- Joins a swivel castor to a corner of a welded machine frame.
- Above: two 50 mm square steel tubes with 3 mm walls cross at the corner, undersides 103 mm above the floor. The castor's centre lies 45 mm in from both outer tube faces.
- Below: the castor's top face is 93 mm above the floor. Its flange is 90 x 90 and 4 thick, with four holes on a 70 mm square for M8 x 12 screws put in from below. The wheel trails 22 mm.
- Load: 3,450 N, when a 700 kg machine rocks on two castors in diagonal.
- Indoors, sometimes wet floor. Castors must be replaceable.
- 400 a year.

The gap between castor and tubes is 103 − 93 = 10 mm, so a 10 mm plate fills it. I cut it from S235, which welds to the tubes, by laser as a 90 mm square, like the castor's flange, with 5 mm corners.

Four M8 threads go right through on the 70 mm square. The screw passes 4 mm of flange and has 8 mm left for the thread, one diameter, and its tip stops 2 mm short of the tube.

The tubes reach 5 mm past the castor's centre. With the wheel trailing 22 mm inward, the load hangs 17 mm beyond a tube. Ignoring the other tube, that is 3,450 × 17 = 59,000 N mm on a section of 90 x 10²/6 = 1,500 mm³, or 39 MPa. The plate needs no ribs.

The part in FreeCAD (millimetres):

```python
"""Castor plate. The origin is the middle of its underside, 93 mm above the floor, and z points up."""

import FreeCAD as App
import Part
from FreeCAD import Vector

SILL = 103
CASTOR_HIGH = 93
CASTOR_PLATE = 90
CASTOR_SEATS = [Vector(x, y, -4) for x in (-35, 35) for y in (-35, 35)]

thick = SILL - CASTOR_HIGH
plate = Part.makeBox(CASTOR_PLATE, CASTOR_PLATE, thick, Vector(-CASTOR_PLATE / 2, -CASTOR_PLATE / 2, 0))
corners = [e for e in plate.Edges if abs(e.CenterOfMass.z - thick / 2) < 1e-6]
plate = plate.makeFillet(5, corners)

# M8 holes right through, cut from under the screw heads, 4 mm below the plate
tapped = 12 + 2 * 1.25
plate = plate.cut([Part.makeCylinder(8 / 2, tapped, seat) for seat in CASTOR_SEATS])

result = plate
Part.show(result)
```
